We need the surround for a depth sensor that looks out through the front shell of an indoor cleaning robot. It closes the window round the sensor's view and hides the inside.

Datum: the window's centre on its ledge, z forward, y up. The window is 67 mm square with 7 mm corners. Behind it a ledge 3 mm wide leaves a 61 mm opening; the shell's face is at z = 4. The sensor's face is at z = -19, 14 mm wide and 32 mm high, centred on y = -9.5. Its two lenses stand 1 mm proud, within 4 mm of the centre line, and span y = -20 to 1.

The shell, and this part with it, can move 5 mm back toward the sensor and must not touch it. Keep the view free for 30° to each side and upward, and 20° downward. Stray light shouldn't reach the lenses off the walls. We build 3,000 a year.

The part is a flat plate with a funnel behind it, moulded in one piece in black PC. Black alone doesn't keep reflections down. The funnel's floor slopes at atan(5/15) = 18°, and the lower lens edge sees it at 23° to 35° below level. Light that reaches this edge off the floor has grazed it at 5° to 17°, where smooth PC reflects over a fifth. So the mould needs a matt spark-eroded texture on the funnel's inside, about Ra 3 µm, which slopes of 18° and more release easily.

The plate is 66.5 mm square, so it has 0.25 mm of play all round, and 2 mm thick. It is glued to the ledge and lies 2 mm below the shell's face, out of the way of knocks.

The funnel narrows from 42 x 42 mm at the front to 15 x 27.5 mm at z = -13. It sits low in the plate because the lenses do. From a lens edge 4 mm off centre, the throat allows atan(3.5/5) = 35° to the side. With the shell pushed back 5 mm, the throat stands at z = -18, still 1 mm from the sensor's face, and the lenses lie within its opening.

The tapering funnel draws straight off its core, so the mould needs no slide. Where it meets the back of the plate, the corner has a 0.6 mm radius.

CAD program (build123d, mm):

```python
"""Bezel."""

from build123d import *

DRAFT = 0.6
TIGHT_COVE = 0.6
WINDOW = (-33.5, 33.5, 88, 155)


def rect(x0, x1, y0, y1, r=0):
    with BuildSketch() as s:
        with Locations(((x0 + x1) / 2, (y0 + y1) / 2)):
            RectangleRounded(abs(x1 - x0), abs(y1 - y0), r) if r else Rectangle(abs(x1 - x0), abs(y1 - y0))
    return s.sketch


def tile(w, h, r=0, at=(0, 0)):
    return rect(at[0] - w / 2, at[0] + w / 2, at[1] - h / 2, at[1] + h / 2, r)


def prism(sketch, z0, z1, lean=DRAFT, on=Plane.XY):
    """A sketch drawn at z0 and extruded to z1; its sides lean in toward z1."""
    plane, solids = on.offset(z0), []
    way = plane.z_dir * (1 if z1 > z0 else -1)
    for face in sketch.faces():
        solid = Solid.extrude(plane * face, way * abs(z1 - z0))
        sides = [f for f in solid.faces() if abs(f.normal_at().dot(way)) < 0.5]
        solids.append(solid.draft(sides, Plane(plane.origin, z_dir=way), lean) if lean else solid)
    return Part(solids)


def pad(sketch, z0, z1, lean=DRAFT, on=Plane.XY):
    add(prism(sketch, z0, z1, lean, on))


def inside_corners(piece):
    """The edges along which two faces of a piece meet in a sharp inside corner."""
    normals = {}
    for face in piece.faces():
        for edge in face.edges():
            normals.setdefault(edge, []).append(face.normal_at(edge @ 0.5))
    return ShapeList(edge for edge, (a, *b) in normals.items() if b and a.get_angle(b[0]) > 40 and a.cross(b[0]).dot(edge % 0.5) < 0)


def funnel(inset):
    """The bezel's funnel, or its hollow."""
    mouth, throat = rect(-21 - inset, 21 + inset, -28.5 - inset, 13.5 + inset, 1 + inset), rect(-7.5 - inset, 7.5 + inset, -23.5 - inset, 4 + inset, 1 + inset)
    with BuildPart() as p:
        loft([Plane.XY.offset(2 - inset) * mouth, Plane.XY.offset(-13) * throat], ruled=True)
    return p.part


with BuildPart() as p:
    pad(tile(WINDOW[1] - WINDOW[0] - 0.5, WINDOW[3] - WINDOW[2] - 0.5, 6.8), 0, 2, 0)
    add(funnel(1.6))
    fillet(inside_corners(p.part), TIGHT_COVE)
    add(funnel(0), mode=Mode.SUBTRACT)

result = p.part
```
